Please design the rear skin of a laboratory robot's base. A technician removes it from behind to reach the electronics.

Seen from behind: x to the right from the middle, z above the bench, depth forward from the rear faces of four floor tabs.

- Tabs: M4 threads at x ±228 and ±525, z 55. Floor underside: z 39.5.
- Deck top: z 212.5, with a 6 x 3 mm foam strip at depth 15.5 to 21.5, to be squeezed to 2 mm. Posts stand there beyond x ±520.
- Side skins: outer faces at x ±602, ending at depth 85.
- Fan: x 300, z 118, M4 on a 71.5 mm square, 76 mm bore.
- Mains inlet: x 480, z 110, opening 27.5 wide x 47.5 high, M3 at ±20 sideways.
- Sockets for 22 mm holes: x -290, -340, -390, z 95.
- M4 earth stud: x 400, z 70.

Hands touch its edges. 80 a year.

One sheet has to close the back, turn both corners and come off without access from below. I take 1.5 mm 5052, laser-cut, brushed and bent, then powder coated. The earth stud is pressed in before the coat; its thread and the patch under its lug are masked, so that the lug meets bare metal.

The face is 178 mm high. A 20 mm hem slips under the floor, so four screws from behind are enough; their 5.5 mm holes absorb the tolerance of bent tabs. At the top a 24 mm rim reaches 1 mm past the foam strip and squeezes it to 2 mm. The corners are rolled to R35, and the wings stop 0.5 mm short of the side skins. Both flanges end at x ±518, short of the posts and the rolled corners, with 2 x 5 mm reliefs.

The fan's grille is cut into the sheet: nine slots 5 mm wide with 3 mm bars, about 60% of the bore open. Outline and openings get a 0.3 mm edge break. Screw, stud and socket holes stay square.

CAD program (CadQuery, mm):

```python
"""Rear cover, x to the right as seen from behind.

y runs forward from the outer face, 1.5 behind the tabs' rear faces; z runs up from the lower edge, 38 above the bench.
FAN_AT, INLET_AT, PORT_X and BOND_X count x the other way, and all heights among the constants are above the bench.
"""

import math
import cadquery as cq

CLEAR = {3: 3.4, 4: 4.5, 5: 5.5, 6: 6.6, 8: 9, 12: 13, 16: 17}  # ISO 273 clearance holes
FLOAT = {4: 5.5, 5: 6.6, 8: 11, 12: 15, 16: 20}  # oversize holes, where welded or folded pieces meet
EDGE_BREAK = 0.3  # on the cut edges of the outer sheets, which hands meet
STUD_HOLE = 4


def grid(xs, ys):
    return [(x, y) for y in ys for x in xs]


def pair(half, middle=0):
    return middle - half, middle + half


def square(side, x=0, y=0):
    return grid(pair(side / 2, x), pair(side / 2, y))


BASE_X = 602
BASE_REAR = 346
BASE_R = 35
BASE_Z, BASE_TOP = 38, 216
SKIN, SKIN_BEND = 1.5, 3  # cover sheet; outer radius of its bends
SEAM_REAR = 260
RIM = 24
HEM = 20
RELIEF = (2, 5)
RUNNER_X = 228
TAB_X = (-525, -RUNNER_X, RUNNER_X, 525)
TAB_SCREW_Z = 55
PORT_X = (290, 340, 390)
PORT_Z = 95
PORT_D = 22
FAN_AT, FAN_BOLTS, FAN_BORE = (-300, 118), 71.5, 76  # x, z
INLET_AT, INLET_CUT, INLET_BOLTS = (-480, 110), (27.5, 47.5), 40  # IEC 60320 C14
WALL_X = 596
POST_W = 76
POST_X = WALL_X - POST_W
BOND_X = -400
BOND_Z = 70


def drilled(points, d):
    return cq.Workplane("XZ").pushPoints(points).circle(d / 2).extrude(-SKIN)


def break_edges(sheet, edge):
    """Breaks a sheet's outline and openings on both faces; holes for screws, sockets and clinch parts follow, and stay square."""

    def on_rim(e):
        y = e.Center().y
        across = e.Length() < SKIN + 0.01  # corners through the sheet
        bend_line = e.Length() > 100 and (y < SKIN_BEND + 0.01 or abs(y - BASE_R) < 0.01)
        return not across and not bend_line

    return sheet.edges().filter(on_rim).chamfer(edge)


def end_cover(wing):
    """A cover across the base with both rounded corners: its face on y = 0, its inside toward +y."""
    height, flanged = BASE_TOP - BASE_Z, POST_X - RELIEF[0]
    wrap = (
        cq.Workplane("XY")
        .box(2 * BASE_X, wing, height, centered=(True, False, False))
        .edges("|Z and <Y")
        .fillet(BASE_R)
        .faces("|Z or >Y")
        .shell(-SKIN)
    )
    reliefs = (
        cq.Workplane("XY")
        .pushPoints([(0, 0, 0), (0, 0, height)])
        .box(2 * POST_X, 2 * SKIN, 2 * RELIEF[1])  # bend reliefs
    )
    flanges = (
        cq.Workplane("XY")
        .box(2 * flanged, RIM, height, centered=(True, False, False))
        .edges("|X and <Y")
        .fillet(SKIN_BEND)
        .faces("|X or >Y")
        .shell(-SKIN)
    )
    trim = cq.Workplane("XY", origin=(0, (HEM + RIM) / 2, 0)).box(2 * flanged, RIM - HEM, 2 * SKIN)
    return wrap.cut(reliefs).union(flanges.cut(trim))


fan, inlet = [(-x, z - BASE_Z) for x, z in (FAN_AT, INLET_AT)]

cover = end_cover(BASE_REAR - SEAM_REAR)
for row in range(-4, 5):  # fan grille
    length = round(math.sqrt(FAN_BORE**2 - (16 * row) ** 2))
    cover = cover.cut(
        cq.Workplane("XZ").center(fan[0], fan[1] + 8 * row).slot2D(length, 5).extrude(-SKIN)
    )
cover = cover.cut(
    cq.Workplane("XZ").center(*inlet).rect(*INLET_CUT).extrude(-SKIN).edges("|Y").fillet(1)
)
cover = break_edges(cover, EDGE_BREAK)

cover = (
    cover.cut(drilled([(-BOND_X, BOND_Z - BASE_Z)], STUD_HOLE))  # its earth stud lies flush
    .cut(drilled(square(FAN_BOLTS, *fan), CLEAR[4]))
    .cut(drilled(grid(TAB_X, (TAB_SCREW_Z - BASE_Z,)), FLOAT[4]))
    .cut(drilled([(-x, PORT_Z - BASE_Z) for x in PORT_X], PORT_D + 0.3))
    .cut(drilled(grid(pair(INLET_BOLTS / 2, inlet[0]), inlet[1:]), CLEAR[3]))
)

result = cover
```
